Four arms of a racing quadcopter meet at its centre, and this part holds their roots down. Measure from the craft's centre.

M3 screws come up through the arms at (±10, ±10). They pull into steel self-clinching nuts that you carry on the upper face: 4.2 mm shank, 0.9 mm long, under a 6.3 mm head. Full thrust pulls each nut down with up to 110 N. A soft filler between the roots has a pin at the centre, 2.7 mm square with 1 mm corners, turned 45 degrees; it must be held in place.

A 12 mm battery strap crosses the top along y, centred on x = 0, and goes down at y = ±12.5. It pulls with 26 N and needs a clear way down at the sides. A circuit board hangs 3.5 mm above the upper face. Keep it light. We build 500 a year, for outdoor use.

The nuts decide the material. A clinch nut bites only into sheet clearly softer than itself, so I use 6061-T6 and not a harder alloy. The plate is 2 mm thick, which takes the 0.9 mm shank with metal to spare, and the screws pull the nuts further into it.

The outline is an X with a round lobe of 4.1 mm radius at each screw. That leaves 2 mm of metal round a 4.2 mm nut hole and supports the whole nut head. Nut catalogues ask for about 4.8 mm from hole centre to edge, so pressing them in is to be tested. Between the lobes the edge draws in with a 9 mm radius, so the strap has a clear way down at the sides.

Four 5.4 mm square windows take out weight and leave ribs 4.4 mm wide between them. The centre hole is 2.9 mm square with 1.1 mm corners, so a 2 mm cutter can rout it, and it gives the pin 0.1 mm play on each side. The plate is routed, tumbled and anodised.

The model, in CadQuery:

```python
"""Middle plate."""

import math
import cadquery as cq

PLATE_T = 2
STACK = 20  # 20 x 20 M3 board standard
MIDDLE_LOBE_R, MIDDLE_WAIST_R = 4.1, 9
CORE_WINDOW, CORE_WINDOW_PITCH, CORE_WINDOW_R = 5.4, 9.8, 1.5
PRESS_NUT_HOLE = 4.2
PIN_HOLE = 2.9
PIN_HOLE_R = 1.1
QUARTERS = [(-1, -1), (-1, 1), (1, 1), (1, -1)]
STACK_HOLES = [(i * STACK / 2, j * STACK / 2) for i, j in QUARTERS]

SLOT_L = STACK * math.sqrt(2) + 2 * MIDDLE_LOBE_R

windows = (
    cq.Sketch()
    .rarray(CORE_WINDOW_PITCH, CORE_WINDOW_PITCH, 2, 2)
    .rect(CORE_WINDOW, CORE_WINDOW)
    .reset()
    .vertices()
    .fillet(CORE_WINDOW_R)
)
pin_hole = cq.Sketch().rect(PIN_HOLE, PIN_HOLE, angle=45).vertices().fillet(PIN_HOLE_R)

plate = (
    cq.Workplane("XY")
    .slot2D(SLOT_L, 2 * MIDDLE_LOBE_R, 45)
    .extrude(PLATE_T)
    .union(cq.Workplane("XY").slot2D(SLOT_L, 2 * MIDDLE_LOBE_R, -45).extrude(PLATE_T))
)

# the four inner corners where the lobes cross
waist = 2 * MIDDLE_LOBE_R
plate = (
    plate.edges("|Z")
    .edges(cq.selectors.BoxSelector((-waist, -waist, -1), (waist, waist, PLATE_T + 1)))
    .fillet(MIDDLE_WAIST_R)
)

plate = (
    plate.cut(cq.Workplane("XY").placeSketch(windows).extrude(PLATE_T))
    .cut(cq.Workplane("XY").placeSketch(pin_hole).extrude(PLATE_T))
    .cut(
        cq.Workplane("XY")
        .pushPoints(STACK_HOLES)
        .circle(PRESS_NUT_HOLE / 2)
        .extrude(PLATE_T)
    )
)

result = plate
```
